A long lift ram would buckle if its barrel could bow outward, so something must close round it near the top. Take the ram's axis as datum, with x to the rear and y outward.

The barrel is 52 mm in diameter. A 15 mm thick saddle on the mast already holds its inner half. The saddle's flat face lies at y = 0 and has M6 threads at x = ±34 mm, 20 mm deep. Allow for 0.5 kN of side force, and don't squeeze the barrel.

The part also guides a cable tensioner: a 13.9 mm stem, parallel to the ram at x = 18, y = 41, sliding 30 mm either way. A spring of 25 mm outside diameter pushes up under the part round that stem, with up to 30 N.

Each truck has two rams. Use one design for both, although only one side has the tensioner. That makes 80 a year, for indoor use.

The yoke is a block of 15 mm S355 plate, to match the saddle. It is laser cut to 88 × 54 mm with a half-round bore.

The bore is 52.5 mm across and the yoke's flat face seats on the saddle's. The screws therefore clamp steel to steel, and the barrel keeps 0.5 mm of play.

Two 6.6 mm holes run the full 54 mm depth for long M6 screws. At 0.5 kN each carries 250 N, which is little. They pass the bore with about 4.5 mm of steel.

The depth comes from the spring: its outer edge lies at 41 + 12.5 = 53.5 mm, so 54 mm just supports it all round. The stem's hole is reamed to 14 mm, which leaves 0.1 mm for grease, and has 11.5 mm of metal between it and the bore. On the other ram the hole stays empty, and one part number serves both.

The part in CadQuery (millimetres):

```python
"""Ram yoke. The outer half; it also guides the stem of the lead's tensioner."""

import cadquery as cq

SIDES = (-1, 1)  # front, rear
CLEAR = {3: 3.4, 4: 4.5, 5: 5.5, 6: 6.6, 8: 9, 10: 11, 12: 13.5, 16: 17.5}
RAIL_X = -67
RAM_Y = 335
RAM_D = 52
YOKE = (88, 54, 15)
YOKE_PITCH = 68
YOKE_PLAY = 0.5
PULLEY_AT = (-89, 3108)
PULLEY_R = 40
PULLEY_Y = 376
STEM_D = 14


def yoke_half(depth):
    """Half of the ring that holds a ram under its gland, about the ram's axis. The halves meet face to face, so the bore isn't pinched."""
    return (
        cq.Workplane("XY")
        .box(YOKE[0], depth, YOKE[2], centered=(True, False, True))
        .faces(">Z")
        .workplane(origin=(0, 0, 0))
        .hole(RAM_D + YOKE_PLAY)
    )


_, depth, thick = YOKE
yoke = (
    yoke_half(depth)
    .faces(">Z")
    .workplane(origin=(0, 0, 0))
    .pushPoints([(PULLEY_AT[0] + PULLEY_R - RAIL_X, PULLEY_Y - RAM_Y)])
    .hole(STEM_D)
    .faces(">Y")
    .workplane(origin=(0, 0, 0))
    .pushPoints([(s * YOKE_PITCH / 2, 0) for s in SIDES])
    .hole(CLEAR[6])
)

result = yoke
```
